- Carries one geared wheel motor in the side wall of a robotic mower, supports its shaft and keeps water out.
- Datum: the shaft's axis and the flange's seat; outward is positive.
- Wall: four bosses on a 56 mm circle form the seat and take 4 mm screws. Between them lies a gasket, 47 mm outside and 40 inside. The wall's hole is 40.1 mm at −12 and widens outward.
- Reducer: its face belongs at −12. Four M3 threads, 7 mm deep, on a 34 mm circle; a centring ring 27.94 mm across and 1.5 mm high.
- Shaft 12 mm, with a 6001 bearing (28 × 8 mm) and a 12 × 22 × 5 mm lip seal.
- Wheel: centre at +36, hub from +21. It carries 60 N at rest and 6.8 Nm at peak.
- Wet grass, IP55.
- 20,000 a year.

Bearing, seal and reducer must share one axis, so I open all the seats toward the reducer and turn them in one chucking with the outer spigot. The blank is die-cast in A380, which suits 20,000 a year.

The bearing seat is 28 mm across and 9.5 mm deep. The bearing fills 8 mm of it. The last 1.5 mm takes the reducer's ring, which centres the reducer and shuts the bearing in. The 22 mm seal seat lies beyond, and a nose with a 13 mm mouth leaves a 0.5 mm gap round the shaft that keeps grass off the seal.

The spigot is 39.9 mm wide and 12 mm long. The M3 holes run through it with about 1.4 mm of metal on either side, so they must be drilled in a jig. They also open a way for water from the outer face into the mower, inside the gasket, and nothing in the part's shape shuts it, which would miss IP55. So I set each M3 screw in neutral-cure silicone sealant, under its head and along its shank, and have it tightened while that is wet, so that the head still seats on metal. Whoever takes the reducer off must clean the screws and seal them afresh. At 6.8 Nm each of those screws holds 6.8 / (4 × 0.017) = 100 N. The plate is 54 mm square and 4 mm thick, just enough to put the wall screws in its corners.

The model, in build123d:

```python
"""Drive flange."""

from build123d import *

DRAFT = 1
CLEAR_D = 4.5
FLANGE_T = 4
FLANGE_SQUARE = 54
FLANGE_PCD = 56
SPIGOT_D = 39.9
SPIGOT_L = 12
REDUCER_PCD = 34
NOSE_D = 26
NOSE_L = 8
BEARING_D = 28
LIP_SEAL_D = 22
LIP_SEAL_W = 5
SEAT_L = 9.5


def both(half):
    """An outline from its points on one side of y = 0."""
    return [(p[0], -p[1], *p[2:]) for p in half] + half[::-1]


def outline(points):
    """A flat face through (x, y) or (x, y, corner radius)."""
    face = Face(Wire.make_polygon([p[:2] for p in points]))
    for p in points:
        if len(p) > 2 and p[2]:
            face = face.fillet_2d(p[2], [face.vertices().sort_by_distance((*p[:2], 0))[0]])
    return face if face.normal_at().Z > 0 else -face


def rounded(x0, x1, half, radius, rear_radius=None):
    return outline(both([(x0, half, radius), (x1, half, rear_radius or radius)]))


def drafted(face, z0, z1, draft=DRAFT, at=(0, 0)):
    """The face at z0, drawn to z1 and narrowing on the way."""
    face = Pos(*at, z0) * face
    return Solid.extrude_taper(face, (0, 0, z1 - z0), draft) if draft else Solid.extrude(face, (0, 0, z1 - z0))


def turned(points):
    """A profile of (radius, z) or (radius, z, corner radius), revolved about z."""
    return Solid.revolve(Plane.XZ * outline(points), 360, Axis.Z)


def join(first, *others):
    return first.fuse(*others)


def flange_plate():
    half = FLANGE_SQUARE / 2
    return join(drafted(rounded(-half, half, half, 7), 0, FLANGE_T, 2.5), turned([(0, 1), (NOSE_D / 2 + 1.5, 1), (NOSE_D / 2 + 1.5, FLANGE_T), (NOSE_D / 2 + 0.2, FLANGE_T, 1), (NOSE_D / 2, NOSE_L, 1), (0, NOSE_L)]))


r = SPIGOT_D / 2
with BuildPart() as flange:
    add(flange_plate())
    add(turned([(0, 0), (0, -SPIGOT_L), (r - 0.6, -SPIGOT_L), (r, -SPIGOT_L + 0.6), (r, 0)]))
    # seats of the bearing and the lip seal, and a narrow gap that keeps grass out
    seat, seal, floor = BEARING_D / 2, LIP_SEAL_D / 2, SEAT_L - SPIGOT_L
    add(turned([(0, -SPIGOT_L), (seat + 0.4, -SPIGOT_L), (seat, 0.4 - SPIGOT_L), (seat, floor), (seal + 0.4, floor), (seal, floor + 0.4), (seal, LIP_SEAL_W), (6.8, LIP_SEAL_W), (6.5, NOSE_L), (0, NOSE_L)]), mode=Mode.SUBTRACT)
    with Locations((0, 0, FLANGE_T)):
        with PolarLocations(FLANGE_PCD / 2, 4, 45):
            Hole(CLEAR_D / 2, FLANGE_T)
        # sealant round the reducer's screws shuts these holes against water
        with PolarLocations(REDUCER_PCD / 2, 4):
            Hole(3.2 / 2, FLANGE_T + SPIGOT_L)

result = flange.part
```
